- Job: stops the swinging first arm of a small assembly robot at 127° to either side of straight ahead.
- Datum: the swing axis, at the flat top of the aluminium base.
- What it meets: two urethane buffers, 30 mm in diameter, hanging under the arm between 18 and 29 mm above the base. At the stop, the touching buffer's centre is 62.6 mm behind the axis and 54.9 mm to one side.
- Load: 1.7 kN from a stalled drive, at either end.
- Room: a turning ring of 55 mm radius in front, a hose fitting from 88 mm behind the axis, and the arm's underside 29 mm above the base.
- The base is 25 mm thick here and can be tapped.
- Dry indoor use; 2,000 a year.

One piece can serve both directions if each of its ends meets a buffer. I saw it from S235 flat bar, 17.5 × 25.4 mm and 81 mm long on its middle line, and black it.

The ends are mitred 15°, with the longer side away from the axis. Each end then leans toward its buffer, which lands within 1 mm of the middle. At 25.4 mm high, the block overlaps the buffer by 7.4 mm and passes 3.6 mm under the arm.

Four M5 screws stand in a row along the block, 12 and 29 mm from its middle. At 5 kN each and a friction of 0.15 they hold 3 kN against 1.7. Their heads are sunk 6 mm, which puts them below the top face.

The model, in OpenSCAD:

```openscad
// Stop block. The origin is the middle of its underside, on the base's top and
// 67 mm behind the swing axis; +X points away from the axis.

$fn = 96;
eps = 0.01;

LEAD_IN = 0.5;
CLEAR_5 = 5.5;
COUNTERBORE_5 = 9;

function both_sides(points) = [for (p = points, side = [-1, 1]) [p[0], side * p[1]]];

BLOCK_LONG = 81;
BLOCK_WIDE = 17.462;
BLOCK_HIGH = 25.4;
BLOCK_SINK = 6;
BLOCK_MITRE = 15;
BLOCK_SCREWS = both_sides([[0, 12], [0, 29]]);

// Clockwise, and so far outside the stop block's sides and ends.
function block_corners(grow = 0) =
    let (x = BLOCK_WIDE / 2 + grow,
         end = BLOCK_LONG / 2 + grow / cos(BLOCK_MITRE))
    [for (s = [[-1, -1], [-1, 1], [1, 1], [1, -1]])
        [s[0] * x, s[1] * (end + s[0] * x * tan(BLOCK_MITRE))]];

module block_body() {
    hull() {
        linear_extrude(BLOCK_HIGH - LEAD_IN)
            polygon(block_corners());
        linear_extrude(BLOCK_HIGH)
            polygon(block_corners(-LEAD_IN));
    }
}

module counterbore_hole() {
    translate([0, 0, -eps])
        cylinder(d = CLEAR_5, h = BLOCK_HIGH + 2 * eps);
    translate([0, 0, BLOCK_HIGH - BLOCK_SINK])
        cylinder(d = COUNTERBORE_5, h = BLOCK_SINK + eps);
}

module block() {
    difference() {
        block_body();
        for (p = BLOCK_SCREWS)
            translate(p)
                counterbore_hole();
    }
}

block();
```
